Our gear heads can't take a belt's side pull for long. Design a support that holds a ball bearing on each side of the pulley.

The gear head's face is 24 square and is the zero plane. The shaft, 5 across, stands in its middle and ends 17.8 up. Two M2.5 threads are in the face at x ±9, y 9; their cap heads are 4.5 across. The pulley is 11 long over its flanges, which are 18 across, with its middle 8.9 up. The belt leaves toward -y, both strands at 40 N, so 80 N in all. The bearings are 5 x 9 x 3. Nothing may stand out past the gear head's sides.

Each machine has three, which makes 1,200 a year.

The belt pulls one way only, so the support can be a C, open toward the belt, with its back behind the pulley. I mill it from 6061 bar. Both bearing seats are reamed in one set-up, because they must line up on one shaft; the pulley's room is cut last.

The base is 23.6 square. Base and upper plate are both 3 thick, the bearing's width. That leaves 0.4 beside each face of the pulley. The seats are 9.03, for retaining compound.

The back is 13 wide, which clears the screw heads by 0.25, and 2.5 thick, 0.3 behind the flanges. The upper bearing's 40 N acts 13.3 above its root: 532 N mm / 13.5 mm³ = 39 MPa, and it bends by about 0.03 mm.

CAD program (CadQuery, mm):

```python
"""Pulley cage. Stands on the gear head at z = 0, and holds a ball bearing on each side of the pulley; the belt leaves to -y."""

import cadquery as cq

CLEAR = {2: 2.4, 2.5: 2.9, 3: 3.4, 4: 4.5, 5: 5.5}
LEAD_IN = 0.3
PULLEY_L = 11
PULLEY_FLANGE_D = 18
PULLEY_GAP = 0.4
CAGE_BEARING_OD, CAGE_T = 9, 3  # MR95: one on each side of the pulley takes 40 N of the belt's pull, which so stays off the gear head
CAGE_SEAT = CAGE_BEARING_OD + 0.03  # for retaining compound
CAGE_W, CAGE_ARM_W, CAGE_SCREWS = 23.6, 13, [(-9, 9), (9, 9)]
BELT_AT = CAGE_T + PULLEY_GAP + PULLEY_L / 2
CAGE_H = 2 * BELT_AT

half, arm = CAGE_W / 2, CAGE_ARM_W / 2

base = (
    cq.Workplane("XY")
    .rect(CAGE_W, CAGE_W)
    .circle(CAGE_SEAT / 2)
    .extrude(CAGE_T)
    .faces("<Z")
    .edges("%CIRCLE")
    .chamfer(LEAD_IN)
    .faces(">Z")
    .workplane(origin=(0, 0, CAGE_T))
    .pushPoints(CAGE_SCREWS)
    .hole(CLEAR[2.5])
)

back_y = PULLEY_FLANGE_D / 2 + 0.3
back = cq.Workplane("XY", origin=(0, back_y, CAGE_T)).box(
    CAGE_ARM_W, half - back_y, CAGE_H - CAGE_T, centered=(True, False, False)
)

top = (
    cq.Workplane("XY", origin=(0, 0, CAGE_H - CAGE_T))
    .moveTo(-arm, half)
    .lineTo(-arm, 0)
    .threePointArc((0, -arm), (arm, 0))
    .lineTo(arm, half)
    .close()
    .moveTo(0, 0)
    .circle(CAGE_SEAT / 2)
    .extrude(CAGE_T)
    .faces(">Z")
    .edges(cq.selectors.RadiusNthSelector(0))
    .chamfer(LEAD_IN)
)

result = base.union(back).union(top)
```
